Design the large gear that drives the hollow waist reducer of a robot. Heights are measured upward from the end face of the reducer's input sleeve, on the common axis.

- The sleeve is 170 mm across, with six M8 threads, 20 mm deep, on a 148 mm circle. The gear is centred on it and screwed to it.
- The pinion has 22 teeth, module 3, 20°, and lies 165 mm off the axis. Its teeth reach from −5 to +24 mm. Ratio 4:1, with about 0.3 mm of backlash, half of which the pinion's thinner teeth already give.
- A 120 x 150 x 16 ball bearing steadies the gear from +28 to +44 mm.
- A fixed tube, 100 mm across, passes through the middle.
- The motor's peak is 119 N m at the pinion; the gear turns at up to 712 rpm in grease.
- 200 a year.

Ratio and centre distance fix 88 teeth of module 3. The free choices are face width, steel and how the hub is built.

At the motor's peak the tooth force is 119 ÷ 0.033 = 3.6 kN. On a 25 mm face the contact stress is about 780 MPa, too near the limit for merely tempered steel. I take 16MnCr5, turned from a ring, hobbed and case-hardened. The teeth stay as hobbed, cut 0.15 mm thin for their half of the backlash; only the seats are ground. The face lies inside the pinion's width with 2 mm to spare at each end.

A recess 170 across and 3 deep centres the wheel on the sleeve. Six M8 heads sink into 9 mm counterbores. Above the teeth, a 128 mm shoulder sets the bearing's height, and the 120 mm seat is 0.012 oversize for a light press. The 106 mm bore leaves 3 mm round the tube.

The part in CadQuery (millimetres):

```python
"""Centre wheel. z = 0 is its lower face, 3 mm below the sleeve's end face, and z points up.

WHEEL_AT and CENTRE_BALL_AT are heights above the underside of the robot's base; only their difference counts here.
"""

import math
import cadquery as cq

LEAD = 0.8  # lead-in chamfers
BALL_NIP = 0.012  # goes on the seat's diameter under the ball bearing's inner ring: k5
CLEARANCE = {3: 3.4, 4: 4.5, 5: 5.5, 6: 6.6, 8: 9, 10: 11, 12: 13.5, 16: 17.5, 20: 22, 24: 26}
SPOT_FACE = {5: 10, 6: 11, 8: 15, 10: 18, 12: 20, 16: 26, 20: 33, 24: 48}


def polar(radius, angle):
    return radius * math.cos(math.radians(angle)), radius * math.sin(math.radians(angle))


MODULE = 3
WHEEL_TEETH = 88
BACKLASH = 0.15
WHEEL_AT, WHEEL_WIDE, WHEEL_BORE, WHEEL_HUB_TOP = 345, 25, 106, 47
SLEEVE, SLEEVE_PCD = 170, 148
CENTRE_BALL = (120, 150, 16)
CENTRE_BALL_AT = 376


def gear_outline(teeth):
    """An involute spur gear with a tooth on +x."""
    pitch = MODULE * teeth / 2
    base, root, tip = pitch * math.cos(math.radians(20)), pitch - 1.25 * MODULE, pitch + MODULE
    roll = lambda r: math.degrees(math.sqrt(max(r / base, 1) ** 2 - 1) - math.acos(min(base / r, 1)))
    half = lambda r: 90 / teeth - math.degrees(BACKLASH / 2 / pitch) + roll(pitch) - roll(r)
    radii = [root + (tip - root) * k / 4 for k in range(5)]
    outline = cq.Workplane("XY")
    for k in range(teeth):
        mid, following = 360 * k / teeth, 360 * (k + 1) / teeth
        up, down = [[polar(r, mid + side * half(r)) for r in radii] for side in (-1, 1)]
        outline = (
            outline.spline(up)
            .threePointArc(polar(tip, mid), down[-1])
            .spline(down[::-1])
            .threePointArc(polar(root, (mid + following) / 2), polar(root, following - half(root)))
        )
    return outline.close()


WHEEL_RECESS = 3
TIP = MODULE * (WHEEL_TEETH + 2) / 2 + 0.01  # just clear of the tooth tips
SHOULDER = CENTRE_BALL[0] / 2 + 4
SHOULDER_TOP = CENTRE_BALL_AT - WHEEL_AT
SEAT = (CENTRE_BALL[0] + BALL_NIP) / 2

# (radius, z) of the turned wheel
WHEEL_OUTSIDE = [
    (TIP - LEAD, 0),
    (TIP, LEAD),
    (TIP, WHEEL_WIDE - LEAD),
    (TIP - LEAD, WHEEL_WIDE),
    (SHOULDER, WHEEL_WIDE),
    (SHOULDER, SHOULDER_TOP - LEAD),
    (SHOULDER - LEAD, SHOULDER_TOP),
    (SEAT, SHOULDER_TOP),
    (SEAT, WHEEL_HUB_TOP - LEAD),
    (SEAT - LEAD, WHEEL_HUB_TOP),
]
WHEEL_INSIDE = [
    (SLEEVE / 2 + LEAD, 0),
    (SLEEVE / 2, LEAD),
    (SLEEVE / 2, WHEEL_RECESS),
    (WHEEL_BORE / 2 + LEAD, WHEEL_RECESS),
    (WHEEL_BORE / 2, WHEEL_RECESS + LEAD),
    (WHEEL_BORE / 2, WHEEL_HUB_TOP - LEAD),
    (WHEEL_BORE / 2 + LEAD, WHEEL_HUB_TOP),
]

turned = (
    cq.Workplane("XZ")
    .polyline(WHEEL_OUTSIDE + WHEEL_INSIDE[::-1])
    .close()
    .revolve(360, (0, 0, 0), (0, 1, 0))
)
hub = cq.Workplane("XY").circle(SHOULDER + 4).extrude(WHEEL_HUB_TOP)
wheel = gear_outline(WHEEL_TEETH).extrude(WHEEL_WIDE).union(hub).intersect(turned)

# screws into the sleeve
wheel = (
    wheel.copyWorkplane(cq.Workplane("XY", origin=(0, 0, WHEEL_WIDE)))
    .polarArray(SLEEVE_PCD / 2, 0, 360, 6)
    .cboreHole(CLEARANCE[8], SPOT_FACE[8], 9)
)

result = wheel
```
